- Carries a solenoid winding of 2,270 turns of 0.425 mm enamelled wire, and the socket that feeds it.
- Datum: its lower face, which rests on a steel flange of Ø23.
- Inside: a fixed brass sleeve, Ø15, runs right through.
- Outside: a steel shell, Ø40 inside. Cooling air should pass between shell and coil.
- Above: the underside of a steel plate at 75.5 mm. A silicone ring, 3 mm thick and pressed to 2.4, fills the gap.
- The plate is 2.5 mm thick and has an opening of 6 × 8.5 mm, centred 14 mm from the axis. It must keep the bobbin from turning, and the coil's leads pass through it.
- The socket, 4.9 × 7.4 mm, sits level with the plate's top; its two pins reach 3.5 mm down.
- The coil is expected to reach about 110 °C.
- 3,000 a year.

The coil's heat and the winding's pressure call for a stiff plastic, so this is moulded in PA6 with 30% glass.

The spool is 73.1 mm long, which leaves the silicone ring its 2.4 mm. The tube is Ø18.4 outside and 15.3 mm in the bore at mid-length. The bore opens toward both ends by 0.6° of draft, and the wall thins from 1.55 to about 1.2 mm. Flanges of Ø36 stand 1.8 mm above a coil of Ø32.4 and leave 2 mm to the shell for air.

A hollow post, 5.5 × 8 mm, rises 4.9 mm from the upper flange through the plate's opening. It keys the spool, brings the leads up inside and ends level with the plate as the socket's seat.

Two mould halves form the bore and the flanges' outsides, and two side cores the winding space. The flanges thin slightly toward those cores so that they release. A flat on the rim makes room for the gate's stub.

CAD program (FreeCAD, mm):

```python
"""Bobbin."""

import math
import FreeCAD as App
import Part
from FreeCAD import Vector

BARREL_Z = 150
SEAT_H = 96.5
PLATE_T = 2.5
SHELL_L = 78
BUSH_FLANGE_H = 2.5
BOBBIN_D, BOBBIN_BORE, BOBBIN_FLANGE_D, BOBBIN_T, BOBBIN_FILLET, GATE_FLAT_R, MOULD_DRAFT = 18.4, 15.3, 36, 1.5, 0.7, 17.5, 0.6
POST_R = 14
POST_W = 8
POST_DEPTH = 5.5
POST_WALL = 1.5
POST_CORNER = 1
COIL_D = 32.4
BUFFER_T = 3
BUFFER_SQUEEZE = 0.6
TOP_PLATE_Z = BARREL_Z + SEAT_H
SHELL_Z = TOP_PLATE_Z - SHELL_L
BOBBIN_Z = SHELL_Z + BUSH_FLANGE_H
BUFFER_Z = TOP_PLATE_Z - BUFFER_T + BUFFER_SQUEEZE
BOBBIN_L = BUFFER_Z - BOBBIN_Z
SOCKET_Z = TOP_PLATE_Z + PLATE_T


def half_section(points):
    """The outline of a round piece, from (radius, height) corners."""
    corners = [Vector(r, 0, z) for r, z in points]
    return Part.Face(Part.makePolygon(corners + corners[:1]))


def post_outline(z, play=0):
    x, y = POST_W / 2 + play, POST_DEPTH / 2 + play
    r = POST_CORNER + play
    k = r * (1 - math.sqrt(0.5))  # from a corner's sides to the middle of its arc

    def at(px, py):
        return Vector(px, py - POST_R, z)

    return Part.Wire([
        Part.LineSegment(at(-x + r, -y), at(x - r, -y)).toShape(),
        Part.Arc(at(x - r, -y), at(x - k, -y + k), at(x, -y + r)).toShape(),
        Part.LineSegment(at(x, -y + r), at(x, y - r)).toShape(),
        Part.Arc(at(x, y - r), at(x - k, y - k), at(x - r, y)).toShape(),
        Part.LineSegment(at(x - r, y), at(-x + r, y)).toShape(),
        Part.Arc(at(-x + r, y), at(-x + k, y - k), at(-x, y - r)).toShape(),
        Part.LineSegment(at(-x, y - r), at(-x, -y + r)).toShape(),
        Part.Arc(at(-x, -y + r), at(-x + k, -y + k), at(-x + r, -y)).toShape(),
    ])


def bobbin_body():
    """The spool without its bore and its post."""
    slope, rim = math.tan(math.radians(MOULD_DRAFT)), BOBBIN_FLANGE_D / 2
    spool = Part.makeCylinder(rim, BOBBIN_L)

    # the flanges thin toward the two side cores
    thin = BOBBIN_T - slope * (rim + 1)
    points = [(0, BOBBIN_T), (rim + 1, thin), (rim + 1, BOBBIN_L - thin), (0, BOBBIN_L - BOBBIN_T), (-rim - 1, BOBBIN_L - thin), (-rim - 1, thin)]
    corners = [Vector(-rim - 1, y, z) for y, z in points]
    gap = Part.Face(Part.makePolygon(corners + corners[:1])).extrude(Vector(2 * (rim + 1), 0, 0))
    spool = spool.cut(gap)

    # a flat for the gate's stub
    spool = spool.cut(Part.makeBox(2 * rim + 2, rim, BOBBIN_L + 2, Vector(-rim - 1, GATE_FLAT_R, -1)))

    # the tube runs into the flanges with a fillet
    tube_r, disc_r = BOBBIN_D / 2, COIL_D / 2
    f = BOBBIN_FILLET
    k = f * (1 - math.sqrt(0.5))
    top = BOBBIN_L - thin
    lower = Part.makePolygon([
        Vector(tube_r, 0, top - f),
        Vector(tube_r, 0, thin + f),
    ])
    lower_arc = Part.Arc(Vector(tube_r, 0, thin + f), Vector(tube_r + k, 0, thin + k), Vector(tube_r + f, 0, thin)).toShape()
    outside = Part.makePolygon([
        Vector(tube_r + f, 0, thin),
        Vector(disc_r, 0, thin),
        Vector(disc_r, 0, 0),
        Vector(0, 0, 0),
        Vector(0, 0, BOBBIN_L),
        Vector(disc_r, 0, BOBBIN_L),
        Vector(disc_r, 0, top),
        Vector(tube_r + f, 0, top),
    ])
    upper_arc = Part.Arc(Vector(tube_r + f, 0, top), Vector(tube_r + k, 0, top - k), Vector(tube_r, 0, top - f)).toShape()
    section = Part.Face(Part.Wire(lower.Edges + [lower_arc] + outside.Edges + [upper_arc]))
    tube = section.revolve(Vector(0, 0, 0), Vector(0, 0, 1), 360)
    return spool.fuse(tube).removeSplitter()


slope, middle = math.tan(math.radians(MOULD_DRAFT)), BOBBIN_L / 2
post_h = SOCKET_Z - BUFFER_Z
post = Part.makeLoft([post_outline(BOBBIN_L), post_outline(BOBBIN_L + post_h, -slope * post_h)], True)
bobbin = bobbin_body().fuse(post).removeSplitter()

# the leads come up through the flange, inside the post
sections = []
for rise in (0, 2 * POST_DEPTH):
    z = BOBBIN_L - 2 * BOBBIN_T + rise
    wall = POST_WALL - slope * rise
    x = POST_W / 2 - wall
    y = -(POST_R - POST_DEPTH / 2 + wall)
    sections.append(Part.makePolygon([
        Vector(-x, y, z),
        Vector(-x, y - 2 * POST_DEPTH, z),
        Vector(x, y - 2 * POST_DEPTH, z),
        Vector(x, y, z),
        Vector(-x, y, z),
    ]))
bobbin = bobbin.cut(Part.makeLoft(sections, True, True))

mouth = BOBBIN_BORE / 2 + slope * middle
bore = half_section([(0, 0), (mouth, 0), (BOBBIN_BORE / 2, middle), (mouth, BOBBIN_L), (0, BOBBIN_L)])
bobbin = bobbin.cut(bore.revolve(Vector(0, 0, 0), Vector(0, 0, 1), 360))

result = bobbin.removeSplitter()
Part.show(result)
```
